A cutter gearbox needs the large wheel of its first stage. All sizes are from the wheel's shaft axis.

- Driving pinion: 25 teeth, module 4, 20° pressure angle, 82 mm wide, 230 mm away. It brings 1,097 Nm at 1,480 rpm, and twice that torque when the cutter jams.
- Reduction: 3.6.
- Shaft seat: 85 mm diameter, at least 80 mm long, with a 22 × 14 × 70 mm parallel key.
- Room in the case: 380 mm diameter, 100 mm between the walls.
- It runs in an oil bath and is pressed on once, for life.
- 20 a year.

Ratio and centre distance settle the teeth: 25 × 3.6 = 90, and 4 × (25 + 90) / 2 = 230 mm. The outside diameter is then 368 mm, inside the 380 mm allowed.

The tooth force is 1,097 / 0.05 = 21.9 kN. On an 80 mm face that gives roughly 890 MPa between the flanks before load factors, too much for a soft gear, so I hob it from 16MnCr5 and case-harden it. The 82 mm pinion overlaps the face by 1 mm each side.

The shaft torque is 3.9 kNm. A key alone would be crowded, so the bore is 0.05 mm under the seat. That presses with about 57 MPa, and at a friction of 0.12 the fit carries about 6 kNm. The key only has to help in a jam, at 7.9 kNm. The wheel is a plain disc without web or lightening holes, which keeps turning and hardening simple.

CAD program (CadQuery, mm):

```python
"""First wheel."""

from math import acos, atan2, cos, degrees, hypot, pi, radians, sin, tan
import cadquery as cq


def polar(r, angle):
    return r * cos(radians(angle)), r * sin(radians(angle))


TIGHT = 0.05
BACKLASH = 0.4
FIRST_M = 4
FIRST_TEETH = 90
COUNTER_D = 85
COUNTER_KEY = (22, 14, 70)


def gear(module, teeth, play=BACKLASH):
    """Involute teeth of 20 degrees, one on +X, with the root that the hob leaves."""
    r, lean, nose = module * teeth / 2, radians(20), 0.2 * module
    base, deep = r * cos(lean), 1.25 * module - nose
    thick = pi / 2 * module - play
    land = (pi * module - thick) / 2 - deep * tan(lean) - nose / cos(lean)

    def flank(q):
        roll = acos(min(base / q, 1))
        return q, degrees(thick / 2 / r + tan(lean) - lean - tan(roll) + roll)

    def root(angle):
        a = radians(angle)
        x, y = deep / tan(a) + nose * cos(a), r - deep - nose * sin(a)
        return hypot(x, y), 180 / teeth - degrees(atan2(x, y) - (deep / tan(a) - land) / r)

    low, tip = root(20)[0], r + module
    points = [root(a) for a in (90, 52, 34, 25)] + [flank(low + (tip - low) * f) for f in (0, 0.12, 0.35, 0.65, 1)]
    foot = points[0][0]
    tooth = [(q, -a) for q, a in points] + [(tip, 0)] + points[::-1] + [(foot, 180 / teeth)]
    path = [cq.Vector(*polar(q, a + 360 * k / teeth)) for k in range(teeth) for q, a in tooth]
    # every second point is the middle of an arc
    arcs = [
        cq.Edge.makeThreePointArc(path[i], path[i + 1], path[(i + 2) % len(path)])
        for i in range(0, len(path), 2)
    ]
    return cq.Wire.assembleEdges(arcs)


def keyed_bore(d, key, width):
    """A bore with a DIN 6885 keyway toward +X; key is (width, height, length)."""
    keyway = cq.Workplane("XY").box(d / 2 + 0.4 * key[1], key[0], width, centered=(False, True, False))
    return cq.Workplane("XY").circle(d / 2).extrude(width).union(keyway)


def make_first_wheel():
    wheel = cq.Workplane("XY").add(gear(FIRST_M, FIRST_TEETH)).toPending().extrude(80)
    return wheel.cut(keyed_bore(COUNTER_D - TIGHT, COUNTER_KEY, 80))


result = make_first_wheel()
```
